Two sloping booms hold a socket block between their tips, from which a test figure hangs by a post. One of these parts on each side joins block to boom; 30 are made a year. Each fits between the block, 40 mm wide, and the booms' inner faces, 50 mm apart. From the post's axis at the block's mid-height, measured back and up, the block has M6 holes at 24 and 36 mm back, 28 mm up and down. It is 76 mm high and reaches from 19 mm before the axis to 44 mm behind it. A locking knob's M8 thread passes at (0, -23), and a rope pulley's M8 axle at (22, 69). The boom is 50 mm high. Its centreline ends at (63, -2) and falls 20° to the rear, with M6 slots 12.5 mm either side. Each side carries 211 N of weight and 133 N m of pitching, in damp air.

Between block and boom there are exactly 5 mm, so the cheek is 5 mm sheet, and its strength has to come from its height. I laser-cut it from 6061 and anodise it.

The outline follows its jobs: a tall front over the block, a horn upward for the pulley axle, and a tail as high as the boom. Eight 6.6 mm holes, in four pairs from 25 to 115 mm behind the boom's end, spread the pitching moment along both slots. Four more take the block's bolts, and two of 8.4 mm pass the knob and the axle.

The weakest section is the tail at its first pair of holes. There 133 N m and 18 N m from the weight act on 1,660 mm³, which gives 91 MPa, well below yield. Corners are rounded by 6 mm.

CAD program (CadQuery, mm):

```python
"""Dock cheek, drawn from the side: x runs back and y up, and the post's axis at the block's mid-height lies at (198, 2023)."""

import math
import cadquery as cq

BAR, GRID = 50, 25
HALF, SLOT_AT = BAR / 2, GRID / 2
PLATE_T = 5
TOP_Z = 1610
ROOF_Z = TOP_Z + HALF
BOOM_L = 915
BOOM_SLOPE = 20
BOOM_FOOT_Y = 1112
SLEEPER_Z = ROOF_Z + HALF
PULLEY_R = 22
POST_Y = -24
DOCK_Z, DOCK_H, DOCK_Y, KNOB_Z = 2023, 76, (-19, 44), 2000
BODY_Y = 222

CLEAR = {3: 3.4, 4: 4.5, 5: 5.5, 6: 6.6, 8: 9}


def grid_of(xs, ys):
    return [(x, y) for x in xs for y in ys]


def both(value):
    return (-value, value)


BOOM_WAY, BOOM_UP = (
    cq.Vector(0, math.cos(math.radians(turn - BOOM_SLOPE)), math.sin(math.radians(turn - BOOM_SLOPE)))
    for turn in (180, 90)
)


def on_boom(along, up=0.0, x=0.0):
    return cq.Vector(x, BOOM_FOOT_Y, SLEEPER_Z + HALF) + BOOM_WAY * along + BOOM_UP * (HALF + up)


def side_view(point):
    return (point.y, point.z)


CHEEK_HOLES = [side_view(on_boom(BOOM_L - back, up)) for back, up in grid_of((25, 55, 85, 115), both(SLOT_AT))]
HANG_Y = BODY_Y + POST_Y
TIP_PULLEY = (HANG_Y + PULLEY_R, DOCK_Z + 69)
DOCK_BOLTS = grid_of((24, 36), both(28))


def make_dock_cheek():
    (y, z), front, low = TIP_PULLEY, HANG_Y + DOCK_Y[0], DOCK_Z - DOCK_H / 2
    corners = [
        side_view(on_boom(BOOM_L - 135, HALF)),
        side_view(on_boom(BOOM_L + 18, HALF)),
        (y + 20, z + 20),
        (y - 16, z + 20),
        (y - 16, z - 22),
        (front, low + DOCK_H),
        (front, low),
        (y + 30, low),
        side_view(on_boom(BOOM_L - 10, -HALF)),
        side_view(on_boom(BOOM_L - 135, -HALF)),
    ]
    bolts = CHEEK_HOLES + [(HANG_Y + a, DOCK_Z + b) for a, b in DOCK_BOLTS]
    return (
        cq.Workplane("XY")
        .polyline(corners)
        .close()
        .extrude(PLATE_T)
        .edges("|Z")
        .fillet(6)
        .faces(">Z")
        .workplane(origin=(0, 0, 0))
        .pushPoints(bolts)
        .hole(CLEAR[6])
        .faces(">Z")
        .workplane(origin=(0, 0, 0))
        .pushPoints([TIP_PULLEY, (HANG_Y, KNOB_Z)])
        .hole(8.4)
    )


result = make_dock_cheek()
```
